- Closes the autopilot's box in a survey boat and carries all its connectors.
- Datum: centre of the box, seen from above.
- Box: aluminium, 110 x 150 mm, corner radius 5 mm. M3 threads on a 100 x 140 mm grid, each in a land 1.3 mm above the rim. A 2 mm sponge gasket lies on the rim.
- Inside: walls 3 mm thick, and a 10 mm square post in each corner.
- Sealed connectors that screw into the cover, with their hexagons across flats: eleven M12 x 1 (16 mm), two M20 x 1 (23 mm), one M16 x 1 (19 mm), six 1/4-36 coaxial (9 mm).
- Each must be tightened and plugged without removing its neighbours.
- Damp, salty air; plugs pulled by hand.
- Wanted: 300 a year.

Twenty connectors on a 110 x 150 mm face make this a question of spacing. The six coaxial ports form one row along a long edge, 20 mm apart. Ten of the M12 ports stand in two rows at 28 mm pitch. The last M12, the M16 and both M20 ports share the other long edge. The tightest pair, the two M20 ports, are 33 mm apart, which leaves 6 mm between the corners of their hexagons and 13 mm of metal between the holes.

A 3 mm sheet of 5052 gives the 1 mm pitch threads three turns, enough for connectors that seal on their own faces. It also keeps the cover stiff between its four screws. The cover stops on the lands, so the gasket is squeezed from 2 to 1.3 mm there, however tight the screws are.

The part stays a flat plate with the box's outline. It is laser cut, the ports are drilled and tapped, and anodising protects it in salty air.

CAD program (CadQuery, mm):

```python
"""Control cover."""

import cadquery as cq

BOX = (110, 150, 46)
COVER = 3
BOX_SCREWS = (100, 140)
LINES = {"radar": ((-7, -28), (-22, -64)), "port lamp": ((-7, -56), (-22, -51)), "sounder": ((-37, 47), (-20, 51)), "starboard lamp": ((-7, 56), (-20, 64)),
         "serial 2": ((-7, 0), (0, 51)), "serial 3": ((-7, 28), (0, 64)), "RS485": ((21, 28), (20, 51)), "starboard drive": ((21, 56), (20, 64)),
         "power": ((21, 0), (0, -51)), "port drive": ((21, -56), (-7, -64)), "leak probe": ((21, -28), (6, -64))}
M12_PORTS = {name: place for name, (place, _) in LINES.items()}
RJ45_PORTS = [(-37, -14), (-37, -47)]
SMA_PORTS = [(44, -50 + 20 * k) for k in range(6)]
SIM_PORT = (-37, 18)
PORT_THREADS = {"M12": (12, 1), "SIM": (16, 1), "RJ45": (20, 1), "SMA": (6.35, 25.4 / 36)}  # SMA: 1/4-36 UNS

COVER_PORTS = {"M12": list(M12_PORTS.values()), "SIM": [SIM_PORT], "RJ45": RJ45_PORTS, "SMA": SMA_PORTS}

result = (
    cq.Workplane("XY")
    .box(*BOX[:2], COVER, centered=(True, True, False))
    .edges("|Z")
    .fillet(5)
    .faces(">Z")
    .workplane(origin=(0, 0, 0))
    .rarray(*BOX_SCREWS, 2, 2)
    .hole(3.4)
)

for kind, places in COVER_PORTS.items():
    result = result.faces(">Z").workplane(origin=(0, 0, 0)).pushPoints(places).hole(PORT_THREADS[kind][0])
```
